In the pivot of a robot's levelling rod, two taper roller bearings sit on a pin. This part clamps their inner rings against the pin's shoulder.

Heights are from the outer bearing's end face:
- The pin is 25 mm across and ends 0.5 mm below that face, with an M8 thread in its centre.
- The inner ring's face reaches from 25 to 38 mm diameter. Nothing else in the bearing may be touched.
- A closed cap lies 7.5 mm above the face, and its rim is 43.9 mm across inside. The part and its fastener must both stay under it.
- Clamping force up to 20 kN.
- The pivot is packed with grease.
- 1,200 a year.

Height decides the shape. An M8 cap screw's head is 8 mm high, more than the whole 7.5 mm under the cap, so I use a countersunk screw.

The part is a disc 34 mm across and 6 mm thick, with a 9 mm hole and a 90° countersink. The sunk head ends flush, 1.5 mm under the cap, and 1.5 mm of straight hole remains below the cone.

At 34 mm it stays on the inner ring. Inside the chamfers it bears from about 27 to 33 mm diameter, 283 mm², so 20 kN gives 71 MPa. The pin ends lower than the ring, so the force goes into the bearings.

C45 bar is turned, drilled and countersunk on the lathe, then blackened.

CAD program (CadQuery, mm):

```python
"""Rod washer."""

import cadquery as cq

SUNK_HEAD = 2.24  # ISO 10642 head, in thread diameters

d, thick, thread = 34, 6, 8  # diameter, thickness, thread
clear = 9  # clearance hole

result = (
    cq.Workplane("XY")
    .circle(d / 2)
    .extrude(thick)
    .edges("%CIRCLE")
    .chamfer(0.5)
    .faces(">Z")
    .workplane()
    .cskHole(clear, SUNK_HEAD * thread, 90)
)
```
